A drone's flight controller sits right over two power terminals that must stay reachable. Design the piece that carries it and lifts away with it.

Datum: hub axis, x right, y rearward, in mm, on the deck's top face. The controller, 54 × 40 and 75 g, stands on a foam pad of the same outline centred on (0, 6). The deck has M3 threads at (±32, −12) and (±21, 31), and the opening over the terminals is 44 × 34 about (0, 3).

Keep these free: the openings beside the controller, from x = ±34 outward and from y = −8 to 32, with corners of 10 mm radius, where leads go down; a raised rim in front, which ends at y = −18; and a circuit board behind, which starts at y = 36. One per aircraft, 60 a year. It sees rotor vibration, in dry air.

Four screws out, and controller, pad and carrier come away as one, which opens the terminals below. A flat plate is enough for 75 g, so it is laser-cut from 2 mm 6061-T6, deburred and anodised. It weighs about 16 g.

The body is 54 mm wide, just the width of the pad. It bridges the 44 mm opening and stays 7 mm clear of the side openings, where the leads go down.

The front screws lie outside that width, so two small ears reach out to x = ±36.5. They end at y = −7.5, where the rounded corners of the side openings begin. The rear screws sit behind the pad, with room for their heads.

From front to back the plate runs from y = −16.5 to 35.5, between the rim and the board. The four holes are 3.4 mm, so that the plate drops over its threads without a fight.

CAD program (FreeCAD, mm):

```python
"""Controller carrier. It comes off with the flight controller, and opens the way to the two power terminals below."""

import math
import FreeCAD as App
import Part
from FreeCAD import Vector

PLATE_T = 2
CLEAR = {2: 2.4, 2.5: 2.9, 3: 3.4, 4: 4.5, 6: 6.6}
CONTROLLER_SIZE = (54, 40, 16)
CARRIER_FRONT, CARRIER_REAR, CARRIER_EDGE = (32, -12), (21, 31), 4.5        # the screws of the controller's carrier


def both_sides(points):
    """A whole outline from its half on +x."""
    return points + [(-x, *rest) for x, *rest in reversed(points) if x]


def outline(points):
    """A face through corners (u, v, radius)."""
    spots, arcs = [Vector(p[0], p[1], 0) for p in points], []
    for k, p in enumerate(points):
        here = spots[k]
        back, on = (spots[k - 1] - here).normalize(), (spots[(k + 1) % len(spots)] - here).normalize()
        half = back.getAngle(on) / 2
        run = p[2] / math.tan(half)
        arcs.append((here + back * run, here + (back + on).normalize() * (p[2] / math.sin(half) - p[2]), here + on * run))
    edges = []
    for (start, middle, end), following in zip(arcs, arcs[1:] + arcs[:1]):
        edges.append(Part.Arc(start, middle, end).toShape())
        if (following[0] - end).Length > 1e-6:
            edges.append(Part.LineSegment(end, following[0]).toShape())
    return Part.Face(Part.Wire(edges))


CARRIER_SCREWS = [(side * x, y, 0) for x, y in (CARRIER_FRONT, CARRIER_REAR) for side in (1, -1)]

(x, front), rear, half = CARRIER_FRONT, CARRIER_REAR[1], CONTROLLER_SIZE[0] / 2
carrier = outline(both_sides([
    (x + CARRIER_EDGE, front - CARRIER_EDGE, 4),
    (x + CARRIER_EDGE, front + CARRIER_EDGE, 4),
    (half, front + CARRIER_EDGE, 3),
    (half, rear + CARRIER_EDGE, 4),
])).extrude(Vector(0, 0, PLATE_T))
for place in CARRIER_SCREWS:
    carrier = carrier.cut(Part.makeCylinder(CLEAR[3] / 2, PLATE_T, Vector(*place)))

result = carrier
Part.show(result)
```
